The valve, pipework and junction box of a robot's water cannon need a cover against radiant heat and spray. 20 a year. Datum: ground, midway between the tracks; x right, y forward, z up.

- Side bars: inner faces at x ±268.5, with M6 screws from outside at y −150, 258 and 334, z 474.
- End plates close it at y −196 and 454.
- Inside, a support frame reaches x ±238 at z 588, its corners rounded to 8.
- The cannon's neck, 108 across, rises through the top at y 322; its rotating part starts at z 633, but the flange of the motor that swings round with it hangs down to z 630.5.
- Hands must reach the junction box (x −124, y −20) and the valve's hand drive (x −150, y 130). Their cover plate has M6 screws at x −184 and −64, y −98 and 218.
- On top: a lamp bracket, two M6 at x ±50, y −184; a beacon, M12 at y −128; a cable gland, M16 at x 20, y −50.

Bare stainless suits this place: it reflects radiant heat and has no paint to blister. The hood is 1.5 mm 304, laser-cut and bent four times, with the end plates welded in.

It is 537 wide, to fit between the side bars, and 650 long. The top lies at z 623, 7.5 under the lowest rotating part of the cannon, its motor's flange. From z 560 the sides slope in to a flat top 422 wide. The slope clears the support frame's rounded corners by about 5, and the bends stiffen the thin sheet.

An opening of 130 × 290 gives access to both the junction box and the valve's hand drive. The neck passes through a 112 hole with 2 mm all round.

The sheet is too thin for M6 threads. Twelve 8.7 mm holes take clinch nuts: six in the sides and six in the top.

CAD program (OpenSCAD, mm):

```openscad
// Hood.

$fn = 96;

bend_r = 3;
tray_t = 3;
tray_half = 283.5;
tray_top = 484;
handle_d = 12;
handle_ys = [-188, 296];
foot_h = 20;
foot_pitch = 76;
foot_x = tray_half - tray_t - handle_d / 2;
foot_z = tray_top - foot_h / 2;
hood_t = 1.5;
hood_rear = -196;
hood_front = 454;
hood_top = 623;
hood_shoulder = 560;
hood_foot = 455;
hood_top_half = 211;
hood_half = foot_x - handle_d / 2;
foot_screw_ys = [for (y = handle_ys, k = [-1, 1]) y + k * foot_pitch / 2];  // the first lies behind the hood
beacon_y = -128;
coil_gland = [20, -50];
bracket_screws = [[-50, -184], [50, -184]];
hatch_at = [-124, 60];
hatch_opening = [130, 290];
hatch_screws = [for (x = [-60, 60], y = [-158, 158]) hatch_at + [x, y]];
pan_y = 322;
swivel_d = 108;
eps = 0.1;

module rounded(size, r) {
    offset(r = r)
        square([size[0] - 2 * r, size[1] - 2 * r], center = true);
}

// The line through the centres of the bends, run on below the foot.
module bend_core() {
    low = hood_foot - 4 * (bend_r + hood_t);
    offset(delta = -(bend_r + hood_t))
        polygon([
            [hood_half, low],
            [hood_half, hood_shoulder],
            [hood_top_half, hood_top],
            [-hood_top_half, hood_top],
            [-hood_half, hood_shoulder],
            [-hood_half, low]
        ]);
}

// The section of the bent sheet, open at the foot.
module section() {
    difference() {
        offset(r = bend_r + hood_t) bend_core();
        offset(r = bend_r) bend_core();
        translate([-hood_half - 1, hood_foot - 100])
            square([2 * hood_half + 2, 100]);
    }
}

// Cuts a flat shape through the top sheet.
module through_top() {
    translate([0, 0, hood_top - hood_t - eps])
        linear_extrude(hood_t + 2 * eps)
            children();
}

difference() {
    translate([0, hood_front, 0])
        rotate([90, 0, 0])
            linear_extrude(hood_front - hood_rear)
                section();

    for (y = foot_screw_ys)
        translate([0, y, foot_z])
            rotate([0, 90, 0])
                cylinder(d = 8.7, h = 2 * hood_half + 2 * eps, center = true);

    through_top() {
        translate([0, pan_y]) circle(d = swivel_d + 4, $fn = 192);
        for (p = concat(bracket_screws, hatch_screws))
            translate(p) circle(d = 8.7);
        translate(hatch_at) rounded(hatch_opening, 12);
        translate([0, beacon_y]) circle(d = 12.3);
        translate(coil_gland) circle(d = 16.3);
    }
}
```
